The front bearing of a tubing pump has no support from below, because a jaw opens there. Your part bridges the rotor from above and holds the front block in line with the rear one.

Datum: the rotor's axis and its mid-length, x forward. Both blocks have flat tops 30 mm above the axis. The rear one is 67 mm wide and ends at x = -49; a coupling bay in it, behind x = -96, must stay open from above. The front one runs from x = 49 to 69 and is up to 39 mm wide on top. Round it stand the walls of the shut jaw, 50 mm wide overall and 0.3 mm below the block's top; the bridge's underside must stop them if the jaw is pushed further. Between the blocks, tube holders stand 8.5 mm either side of the axis. A 2 mm seat plate for one of them fixes to the bridge's underside.

Loads in use are 58 N up at x = 51.5 and 82 N down at x = 62. Some 0.5 mm of give at the front is acceptable, as the tube track is sprung. Users touch and wipe the upper face. We build 300 a year.

Between the tube holders there are 17 mm, so the bridge narrows to a spine 15 mm wide. At 8 mm thick, its moment at the rear block is 82 x 111 - 58 x 100.5 = 3,270 N mm, or about 21 MPa. The front gives by about 0.3 mm, within the allowance.

The part is milled from 6061 and anodised. It spreads to 67 mm over the rear block and to 50 mm at the front. It starts at x = -95, which leaves the coupling bay open. Corners where the spine meets the wide ends have a 3.5 mm radius.

Six M4 screws hold it, four at the rear and two in front. Their heads sink into counterbores 5.5 mm deep, below the surface. Two dowel holes at each end set the alignment, so the screws only clamp. A shallow recess over two rear screws takes a cover strip, for easy wiping. Press-in caps of 8 mm close the two front counterbores, and the two at x = -88 lie inside the housing, out of reach. Two M3 threads in the spine's underside hold the seat plate.

The model, in build123d:

```python
"""Pump top."""

from build123d import *

PRESS = 0.02
BULKHEAD_X = 70
PUMP_X = 216
PUMP_BACK = BULKHEAD_X - PUMP_X
BAY = 49
PUMP_FRONT = 69
SEAT_Z = 30
TOP_T = 8
REAR_HALF = 33.5
FRONT_HALF = 25
SPINE_HALF = 7.5
GAP = 0.5
TOP_REAR_HOLES, TOP_FRONT_HOLES, TOP_SINK = [(-88, -24), (-88, 24), (-58, -7), (-58, 7)], [(57, -15.5), (57, 15.5)], 5.5
REAR_DOWELS = [(-78, -27), (-78, 27)]
FRONT_DOWELS = [(57, -8), (57, 8)]
STRIP_X, STRIP, STRIP_SINK, TOP_CHAMFER = -58, (11, 46, 0.5), 0.7, 0.8
COUPLING_BAY = (PUMP_BACK + 4, -96, 22)
SEAT_HOLES = [(-30, 0), (30, 0)]
PITCH = {2.5: 0.45, 3: 0.5, 4: 0.7, 5: 0.8, 6: 1}
CLEAR = {2.5: 2.9, 3: 3.4, 4: 4.5}
CUT = Mode.SUBTRACT
DOWN = (Align.CENTER, Align.CENTER, Align.MAX)
WAY = {"+X": (1, 0, 0), "-X": (-1, 0, 0), "+Y": (0, 1, 0), "-Y": (0, -1, 0), "+Z": (0, 0, 1), "-Z": (0, 0, -1)}


def on(face, level, points=((0, 0),)):
    """Places on a face that looks that way; points give the other two coordinates in x, y, z order."""
    k = "XYZ".index(face[1])
    return [Plane((*p[:k], level, *p[k:]), (0, 1, 0) if k == 0 else (1, 0, 0), WAY[face]).location for p in points]


def span(a0, a1, b0, b1, r=0, mode=Mode.ADD):
    """A rectangle between limits, in the open sketch."""
    with Locations(((a0 + a1) / 2, (b0 + b1) / 2)):
        if r:
            RectangleRounded(abs(a1 - a0), abs(b1 - b0), r, mode=mode)
        else:
            Rectangle(abs(a1 - a0), abs(b1 - b0), mode=mode)


def holes(places, d, depth):
    with Locations(*places):
        Cylinder(d / 2, depth, align=DOWN, mode=CUT)


def tapped(places, d, depth):
    """Blind threads, with the tap drill two pitches deeper."""
    holes(places, d, depth)
    holes(places, d - PITCH[d], depth + 2 * PITCH[d])


def reamed(places, d, depth, fit=-PRESS):
    """Blind seats for dowels."""
    holes(places, d + fit, depth)
    holes(places, d - 0.2, depth + 0.5)


top = SEAT_Z + TOP_T
with BuildPart() as p:
    with BuildSketch(Plane.XY.offset(SEAT_Z)) as s:
        span(COUPLING_BAY[1] + 1, -BAY, -REAR_HALF, REAR_HALF)
        span(-BAY, BAY, -SPINE_HALF, SPINE_HALF)
        span(BAY, PUMP_FRONT, -FRONT_HALF, FRONT_HALF)
        fillet([v for v in s.vertices() if abs(v.Y) > FRONT_HALF - 1], 1.5)
        fillet([v for v in s.vertices() if abs(v.Y) < SPINE_HALF + 1], 3.5)
    extrude(amount=TOP_T)
    chamfer(p.edges().group_by(Axis.Z)[-1], TOP_CHAMFER)
    with BuildSketch(Plane.XY.offset(top)):
        with Locations((STRIP_X, 0)):
            RectangleRounded(STRIP[0] + GAP, STRIP[1] + GAP, 3)
    extrude(amount=-STRIP_SINK, mode=CUT)
    holes(on("+Z", top, TOP_REAR_HOLES + TOP_FRONT_HOLES), 8, TOP_SINK)
    holes(on("+Z", top, TOP_REAR_HOLES + TOP_FRONT_HOLES), CLEAR[4], TOP_T)
    tapped(on("-Z", SEAT_Z, SEAT_HOLES), 3, 5)
    reamed(on("-Z", SEAT_Z, REAR_DOWELS + FRONT_DOWELS), 3, 5, fit=0)

result = p.part
```
